At the end of a fixed arm, a drop sensor hangs on two 6.35 mm rods and is set up or down by hand over 107 mm. The bush to be designed guides them: it sits in a 34 mm bore, 16 mm high, with a 3 mm ring lying on top, and, taking the bore's lower edge and axis as datum, the rods stand at 7.5 mm toward the product's rear and 9 mm to either side. An M4 screw through the bore's wall, 8 mm up, presses on the bush and holds it in place. A 1.6 mm capillary comes down the axis to a fitting 9 mm across, which rises 5 mm into the bush at the highest setting; the user locks the height with an M4 thumb screw, splashes are common, and the yearly number is 500.

Two rods have to slide by hand without oil or jamming, which suits acetal. The bush is turned, then cross-drilled.

Its lower part is 33.9 mm across for the 34 mm bore, and a 42 mm head rests on the ring. Altogether it is 31 mm tall, and the rod holes of 6.5 mm run right through. Over that long guide the 0.15 mm of play lets the sensor tilt by only 0.3°. Toward the outside the holes leave 2 mm of wall.

A 3 mm hole on the axis passes the capillary. It opens to 10 mm over the lowest 6 mm, which takes in the fitting at the top setting.

The thumb screw enters the head at 45° and bears on one rod. Threads in acetal are weak, so it gets about 13 mm of thread, over three diameters.

The part in build123d (millimetres):

```python
"""Outlet bush. Its axis is z, counted from the bench: the bore's lower edge lies at 366. x points to the product's rear."""

import math
from collections import namedtuple
from build123d import *

Round = namedtuple("Round", "outside inside grooves threads", defaults=((), (), ()))  # steps of (diameter, from z, to z)
Bore = namedtuple("Bore", "at along d depth tap thread sink ream flat", defaults=(0, 0, 0, False, False))
DOWN = (0, 0, -1)
PITCH = {2: 0.4, 2.5: 0.45, 3: 0.5, 4: 0.7, 5: 0.8, 6: 1, 8: 1.25, 12: 1.5}  # ISO metric coarse, and the M12 x 1.5 of cable glands
TAP_DRILL = {2: 1.6, 2.5: 2.05, 3: 2.5, 4: 3.3, 5: 4.2, 6: 5, 8: 6.8, 12: 10.5}


def polar(radius, angle, centre=(0, 0)):
    return centre[0] + radius * math.cos(math.radians(angle)), centre[1] + radius * math.sin(math.radians(angle))


def tan(angle):
    return math.tan(math.radians(angle))


def drilled(places, z, along, d, depth, **more):
    """Upright holes that enter at height z."""
    return [Bore((x, y, z), along, d, depth, **more) for x, y in places]


def tap(at, along, size, thread, **more):
    """A tapped hole, drilled three pitches deeper than its thread."""
    return Bore(at, along, TAP_DRILL[size], thread + 3 * PITCH[size], size, thread, **more)


FLAT_DEPTH = 0.5
NOSE_TOP = 382
NOSE_LOW = 366
NOSE_BORE = 34
BUSH_TOP = 397
RODS = [(7.5, -9), (7.5, 9)]
FITTING_ROOM = NOSE_LOW + 6
BUSH = Round([(NOSE_BORE - 0.1, NOSE_LOW, NOSE_TOP + 3), (42, NOSE_TOP + 3, BUSH_TOP)], [(10, NOSE_LOW, FITTING_ROOM), (3, FITTING_ROOM, BUSH_TOP)])
THUMB_Z, THUMB_ANGLE = 391, 135
BUSH_HOLES = drilled(RODS, BUSH_TOP, DOWN, 6.5, 32) + [tap((*polar(20, THUMB_ANGLE, RODS[1]), THUMB_Z), (*polar(-1, THUMB_ANGLE), 0), 4, 18.5)._replace(depth=20)]


def block(x0, x1, y0, y1, z0, z1, mode=Mode.ADD):
    with Locations((x0, y0, z0)):
        Box(x1 - x0, y1 - y0, z1 - z0, align=Align.MIN, mode=mode)


def drill(holes):
    """Drilled holes with their points, threads and countersinks."""
    kinds = {}
    for hole in holes:
        kinds.setdefault(hole[2:], []).append(Plane(hole.at, z_dir=hole.along))
    for (d, depth, size, thread, sink, _, flat), planes in kinds.items():
        r, mouth = d / 2, (size or d) / 2
        points = [(0, 0), (sink / 2, 0), (mouth, sink / 2 - mouth)] if sink else [(0, 0), (mouth, 0)]
        points += [(mouth, thread), (r, thread)] if size else []
        with BuildPart(mode=Mode.PRIVATE) as tool:
            revolve(outline([*points, (r, depth), (0, depth + (0 if flat else r / tan(59)))], Plane.XZ), Axis.Z)
        with Locations(*planes):
            add(tool.part, mode=Mode.SUBTRACT)


def outline(points, plane=Plane.XY):
    with BuildSketch(plane) as shape:
        with BuildLine():
            Polyline(*points, close=True)
        make_face()
    return shape.sketch


def contour(steps, outward):
    """Radius and height along turned steps, with a lead-in chamfer on each standing edge."""
    ends = [d if isinstance(d, tuple) else (d, d) for d, _, _ in steps]
    points = []
    for k, ((d0, d1), (_, z0, z1)) in enumerate(zip(ends, steps)):
        before, after = ends[k - 1][1] if k else None, ends[k + 1][0] if k + 1 < len(steps) else None
        edge = 0.5 if min(d0, d1) > 14 and z1 - z0 > 3 else 0.3
        stands = [d0 == d1 and d0 > 3 and (other is None or (d0 - other) * outward > 2.5 * edge) for other in (before, after)]
        points += [(d0 / 2 - outward * edge, z0), (d0 / 2, z0 + edge)] if stands[0] else [(d0 / 2, z0)]
        points += [(d1 / 2, z1 - edge), (d1 / 2 - outward * edge, z1)] if stands[1] else [(d1 / 2, z1)]
    return [p for k, p in enumerate(points) if not k or p != points[k - 1]]


def lathe(shape):
    """Revolves a turned piece, and cuts its bore and grooves."""
    skin = contour(shape.outside, 1)
    revolve(outline([(0, skin[0][1]), *skin, (0, skin[-1][1])], Plane.XZ), Axis.Z)
    runs = [[]]
    for step in shape.inside:
        runs[-1].append(step) if step[0] else runs.append([])
    for run in filter(None, runs):
        bore = bore_contour(shape, run)
        revolve(outline([(0, bore[0][1]), *bore, (0, bore[-1][1])], Plane.XZ), Axis.Z, mode=Mode.SUBTRACT)
    for d, z0, z1 in shape.grooves:
        top = max(r for r, z in skin if z0 - 1 <= z <= z1 + 1) if any(z0 - 1 <= z <= z1 + 1 for _, z in skin) else max(skin)[0]
        revolve(outline([(d / 2, z0), (top + 1, z0), (top + 1, z1), (d / 2, z1)], Plane.XZ), Axis.Z, mode=Mode.SUBTRACT)


def bore_contour(shape, steps):
    """A blind bore has no chamfer at its floor."""
    points = contour(steps, -1)
    if steps[0][1] > shape.outside[0][1] and steps[0][0] > 3:
        points[:2] = [(steps[0][0] / 2, steps[0][1])]
    if steps[-1][2] < shape.outside[-1][2] and steps[-1][0] > 3:
        points[-2:] = [(steps[-1][0] / 2, steps[-1][2])]
    return points


shape = BUSH
holes = BUSH_HOLES
flats = ()

with BuildPart() as piece:
    lathe(shape)
    for z0, z1 in flats:
        block(shape.outside[0][0] / 2 - FLAT_DEPTH, 9, -9, 9, z0, z1, Mode.SUBTRACT)
    drill(holes)

result = piece.part
```
